Please design the upright wall that carries one side of the lift in a shelf-carrying AGV. Two face each other on an 8 mm steel base plate, 600 a year in all.

Datum: the base's top face and the machine's middle, x forward. Two 20 mm shafts pass through the wall at x = 184.2 and −35.8, both 97 mm up. Each has a 46 mm flange outside, 6 mm thick, with three M5 screws on a 32 mm circle that reach 6 mm into the wall. Each shaft brings up to 4 kN. The shafts of both walls must be in line, and the seats' inner faces 256 mm apart. On each pair of shafts turns a link frame, 253 mm wide over its bushes, which is lowered in from above; the middle of each bush lies 15.5 mm inside the middle of the seat.

A gearbox stands 19 mm outside the wall's general inner face, which is 126 mm from the centre line. The carriage comes down to 125 mm, and casters swing beyond x = ±245. Cables cross the wall at x = −212 to −180, 15 to 60 mm up. Dry indoor use.

The wall has to hold two shafts in line after being fixed to the base. I laser-cut it from 12 mm S235 and weld it in by four 40 mm tabs, 7 mm deep in the 8 mm base.

Round each shaft both sides are faced 2 mm deep, over a field 52 mm wide, while the wall is loose. That leaves 8 mm: enough for the screws' 6 mm, so no tip comes through. It also sinks the 6 mm flange so that it stands 4 mm proud, 3 mm short of the gearbox. The 20 mm bores are reamed through both walls together after welding, which brings the bores in line. It doesn't true the faces, and the outer ones aim the shafts: with 0.04 mm of play, a shaft can tip by 0.3° in so short a bore. So the outer faces must be skimmed square to the bores in the same set-up, by up to 0.2 mm, which still leaves 7.8 mm for the screws. Bearing pressure is about 4,000/(20 × 7) = 29 MPa. The load's lever adds 4,000 × 15.5 = 62,000 N mm, which the flange takes. Tipping about its edge, it pulls the far screw with 62,000 × 39/(39² + 2 × 15²) = 1,200 N, well within an M5's preload of about 5 kN.

The wall is 480 mm long. It rises to 121 mm at the seats, 4 mm under the lowered carriage. A 60 x 56 window passes the cables; a 140 x 70 one between the seats takes out 0.9 kg.

CAD program (build123d, mm):

```python
"""Bay wall. Carries the lift's short shafts. Its tabs are welded into the base while two spacer bars through the shaft seats hold both walls.

Drawn lying flat: x is forward, y is up from the ground, which is 33 below the base's top face, and z runs through the thickness.
"""

import math
from build123d import *

def sin(a):
    return math.sin(math.radians(a))


def cos(a):
    return math.cos(math.radians(a))


def ring_of(pcd, count, start=0):
    return [(pcd / 2 * cos(start + 360 * k / count), pcd / 2 * sin(start + 360 * k / count)) for k in range(count)]


LEAD_IN = 0.5
BASE_Z, BASE_T = 25, 8
FLOOR = BASE_Z + BASE_T
PIVOT_D = 20
SHAFT_SCREWS = ring_of(32, 3, 90)
STROKE, LINK, TIP_X, LINK_Z = 60, 80, 110, 130
SWING = math.degrees(math.asin(STROKE / 2 / LINK))
LINK_X = [x + LINK * cos(SWING) for x in (TIP_X, -TIP_X)]
WALL_T = 12
WALL_L = 480
WALL_Z = 154
WALL_LOW = 112
TAB_L = 40
TAB_X = (-190, -100, 100, 190)
WALL_FACE, WALL_FACE_W, WALL_FACE_R = 2, 52, 9  # milled into both sides of each wall before welding
HANGING, STANDING = (Align.CENTER, Align.CENTER, Align.MAX), (Align.CENTER, Align.CENTER, Align.MIN)


def drill(d, depth):
    Cylinder(d / 2, depth, align=HANGING, mode=Mode.SUBTRACT)


def seat(d, depth, lead=LEAD_IN):
    """A fitted or tapped bore with its lead-in."""
    drill(d, depth)
    Cone(d / 2, d / 2 + lead, lead, align=HANGING, mode=Mode.SUBTRACT)


def eye(d, depth):
    """A fitted through bore, with a lead-in at both ends."""
    seat(d, depth)
    with Locations((0, 0, -depth)):
        Cone(d / 2 + LEAD_IN, d / 2, LEAD_IN, align=STANDING, mode=Mode.SUBTRACT)


def outline(points, r=0):
    """A polygon; r rounds its corners, and a point's third number rounds that corner alone."""
    with BuildSketch(mode=Mode.PRIVATE) as s:
        area = sum(a[0] * b[1] - b[0] * a[1] for a, b in zip(points, [*points[1:], points[0]]))
        Polygon(*[p[:2] for p in points][::1 if area > 0 else -1], align=None)
        for p in points:
            if radius := p[2] if len(p) > 2 else r:
                fillet(s.vertices().sort_by_distance((*p[:2], 0))[0], radius)
    return s.sketch


def wall_face(x):
    """The machined field round a shaft seat; it is open at the top, where the link frame comes in."""
    with BuildSketch(mode=Mode.PRIVATE) as s:
        with Locations((x, LINK_Z + WALL_FACE_R / 2)):
            RectangleRounded(WALL_FACE_W, WALL_FACE_W + WALL_FACE_R, WALL_FACE_R)
    return s.sketch


end = WALL_L / 2
with BuildPart() as p:
    with BuildSketch():
        add(outline([(-end, FLOOR), (end, FLOOR), (end, WALL_LOW, 10), (LINK_X[0] + 36, WALL_Z, 10), (LINK_X[1] - 36, WALL_Z, 20), (-130, WALL_LOW, 30), (-end, WALL_LOW, 15)]))
        with Locations(*[(x, FLOOR) for x in TAB_X]):
            Rectangle(TAB_L, 2 * (BASE_T - 1))
        with Locations((sum(LINK_X) / 2, 92)):
            RectangleRounded(140, 70, 20, mode=Mode.SUBTRACT)
        with Locations((-190, 71)):
            RectangleRounded(60, 56, 12, mode=Mode.SUBTRACT)  # cable window
    extrude(amount=WALL_T)
    for z in (0, WALL_T - WALL_FACE):
        with BuildSketch(Plane.XY.offset(z)):
            add([wall_face(x) for x in LINK_X])
        extrude(amount=WALL_FACE, mode=Mode.SUBTRACT)
    with Locations(*[(x, LINK_Z, WALL_T - WALL_FACE) for x in LINK_X]):
        eye(PIVOT_D, WALL_T - 2 * WALL_FACE)
        with Locations(*SHAFT_SCREWS):
            drill(5, WALL_T)

result = p.part
```
